A table top for vibration-sensitive instruments is built as a sandwich. This is its lower structural face, 150 a year.

- Above it: a 42.8 mm wood-fibre core, 1184 x 898 mm with 12 mm corner cuts, bonded over its whole area. On the core lies a 2 mm stainless pan.
- Below it: a thin cover sheet, also bonded on. Epoxy closes the edges all round.
- The finished top is 50 mm thick, of which the cover sheet takes 1.2 mm.
- Four air springs push up through the cover on 140 mm discs, with up to 2.25 kN each. The instruments weigh up to 545 kg.
- Three motion sensors hang from steel bosses that are welded in. Each boss has a 12 mm spigot, to end flush with the lower side. From the centre, x to the right and y to the rear: (-420, -215), (368, -326) and (-500, 140) mm.
- The rest of the table weighs about 186 kg; all of it together may weigh 250 kg.

As the lower face of a sandwich, this plate works with the pan above. The 50 mm top leaves it 4 mm. Alone, that has 4³/12 = 5.3 mm³ of bending stiffness per unit of modulus and width. Bonded to the core with the 2 mm pan, 45.8 mm from middle to middle, the two reach (2 x 4 / 6) x 45.8² = 2800 mm³, before the core's shear takes its share.

The plate is mild steel S235, which is cheap, stiff and easy to weld the sensor bosses to. It weighs 33 kg and brings the table to 219 kg. A plate twice as thick would bring it to about 250 kg and leave no margin.

The outline repeats the core's 1184 x 898 mm with its 12 mm corner cuts, so the epoxy finds one even edge to run along.

Laser cutting gives the outline and the three holes in one setting. The holes are 12.5 mm, which lets the 12 mm spigots in with 0.5 mm of play before welding. The steel stays bare, because it is bonded on both sides and sealed at the edges.

CAD program (FreeCAD, mm):

```python
"""Mass plate."""

import FreeCAD as App
import Part
from FreeCAD import Vector

CUT_PLAY = 0.5  # across a fit that has a laser-cut or folded side
TOP_L = 1194
TOP_D = 908
PAN_CORNER = 10
MASS_T = 4
CORE_INSET = 5
CAN_BOSS_D = 12
GEOPHONES = [(-420, -215, 90), (368, -326, 70), (-500, 140, 55)]  # x, y and an angle that this plate does not use


def core_outline():
    x = TOP_L / 2 - CORE_INSET
    y = TOP_D / 2 - CORE_INSET
    c = 2 * (PAN_CORNER - CORE_INSET) + 2
    points = [
        Vector(-x + c, -y, 0),
        Vector(x - c, -y, 0),
        Vector(x, -y + c, 0),
        Vector(x, y - c, 0),
        Vector(x - c, y, 0),
        Vector(-x + c, y, 0),
        Vector(-x, y - c, 0),
        Vector(-x, -y + c, 0),
    ]
    return Part.Face(Part.makePolygon(points + points[:1]))


t = MASS_T
hole = CAN_BOSS_D + CUT_PLAY
depth = MASS_T

layer = core_outline().extrude(Vector(0, 0, t))
layer = layer.cut([Part.makeCylinder(hole / 2, depth, Vector(g[0], g[1], 0)) for g in GEOPHONES])

result = layer
Part.show(result)
```
